Three posts of an outdoor disconnector stand on a beam that is open underneath: a 3 mm top, lip and rib, about 180 mm of sheet in all, between cheeks 954 mm apart. The floor closes it between lip and rib, 90 mm apart, to a section of 3,800 mm²; each line pulls its post with 500 N, 0.24 m above the beam's middle. Measured from the floor's middle, M10 post bolts are tightened from below at 0 and ±380 mm, 5 mm forward, and at ±205 mm, 22 mm back, two spring pivots of 20 x 52 mm and their bushes with 30 mm flanges are fitted after coating, the pivots sliding in sideways from 60 mm further out. All of these go in square to the beam's top, which leans 16° to the floor, and the 5 mm and 22 mm are taken where their paths cross the floor; 600 a year.

Left open, the beam would twist badly. Each post brings 500 N x 0.24 m = 120 N·m, so each end carries 180 N·m; in plain torsion an open 3 mm section 180 mm long would see about 330 N/mm², beyond the yield of S235. Closed, it carries 180 N·m / (2 x 3,800 mm²) = 24 N/mm round its walls.

A laser-cut sheet of 2 mm S235 is therefore enough: about 18 N/mm² beside the outer bolt holes, where 58 mm of its 89.7 mm width remain. It is welded to lip, rib and both cheeks, through which the twist leaves the beam. Its length of 953 mm leaves 0.5 mm of room at each cheek, as their folds vary by some 0.5 mm: at the full 954 mm it would not go into a frame folded slightly narrow.

The openings are sized for the work through them. Holes of 32 mm pass a socket to the post bolts, windows of 60 x 30 mm pass the pivots, and windows of 32 x 36 mm pass their bushes.

The frame is galvanised inside and out against rain, so a 12 mm hole in each corner lets zinc, and later water, run out.

The part in build123d (millimetres):

```python
"""Beam floor. Closes the beam between lip and rib, so that the pull of the lines cannot twist it. The holes let post bolts, trunnions and their bushes in, and zinc and water out."""

from math import atan2, cos, degrees, dist, radians, sin
from build123d import *

def polar(centre, radius, angle):
    return (centre[0] + radius * cos(radians(angle)), centre[1] + radius * sin(radians(angle)))


def heading(a, b):
    return degrees(atan2(b[1] - a[1], b[0] - a[0]))


def toward(a, b, length):
    return polar(a, length, heading(a, b))


def beside(origin, angle, along, across):
    return polar(polar(origin, along, angle), across, angle + 90)


ZERO = (0, 0)
SIDES = (-1, 1)
PITCH = 380
POLES = (-PITCH, 0, PITCH)
BOX_L = 960
END = BOX_L / 2
LEAN = 30  # slope of the frame; "along" runs up this slope and "above" square to it, both from the breaker's origin, not from the floor's middle
DECK_ABOVE = 344
DECK_FRONT = -322
BEAM_BACK = -249
DECK_T = 3
LIP_Z = 93
RIB_H = 62
RIB_T = 3
FRAME_INSIDE = 2 * (END - DECK_T)
BEAM_FLOOR_ROOM = 1  # endwise, over both ends, as the folds of the cheeks vary
DECK_FOLD = beside(ZERO, LEAN, DECK_FRONT, DECK_ABOVE)
BEAM_FLOOR_T, BEAM_FLOOR_LAND, SPANNER_HOLE, TRUNNION_WINDOW, TRUNNION_WAY_IN = 2, 5, 32, (60, 30), 60
BUSH_WINDOW, BEAM_VENT = (32, 36), 12  # the frame is galvanised inside and out after welding
BEAM_FLOOR = (DECK_FOLD[0] + DECK_T, LIP_Z + BEAM_FLOOR_LAND), beside(ZERO, LEAN, BEAM_BACK - RIB_T, DECK_ABOVE - DECK_T - RIB_H + BEAM_FLOOR_LAND)
BEAM_FLOOR_WAY = heading(*BEAM_FLOOR)
BEAM_FLOOR_MID = toward(*BEAM_FLOOR, dist(*BEAM_FLOOR) / 2)
POST_ALONG = -300
TOGGLE_X = 205
TRUNNION_ALONG = -274


def pierce(d, *places):
    """Round holes in the sketch that is being drawn."""
    with Locations(*(places or [ZERO])):
        Circle(d / 2, mode=Mode.SUBTRACT)


under = lambda along: (along - beside(ZERO, -LEAN, *BEAM_FLOOR_MID)[0]) / cos(radians(LEAN - BEAM_FLOOR_WAY))
with BuildPart() as floor:
    with BuildSketch():
        RectangleRounded(FRAME_INSIDE - BEAM_FLOOR_ROOM, round(dist(*BEAM_FLOOR) - 0.3 * BEAM_FLOOR_T, 1), 2)
        pierce(SPANNER_HOLE, *[(x, under(POST_ALONG)) for x in POLES])
        with Locations(*[(s * (TOGGLE_X + TRUNNION_WAY_IN), under(TRUNNION_ALONG)) for s in SIDES]):
            RectangleRounded(*TRUNNION_WINDOW, 5, mode=Mode.SUBTRACT)
        with Locations(*[(s * TOGGLE_X, under(TRUNNION_ALONG)) for s in SIDES]):
            RectangleRounded(*BUSH_WINDOW, 5, mode=Mode.SUBTRACT)
        with GridLocations(FRAME_INSIDE - 2 * BEAM_VENT, round(dist(*BEAM_FLOOR)) - 2 * BEAM_VENT, 2, 2):
            pierce(BEAM_VENT)
    extrude(amount=BEAM_FLOOR_T / 2, both=True)

result = floor.part
```
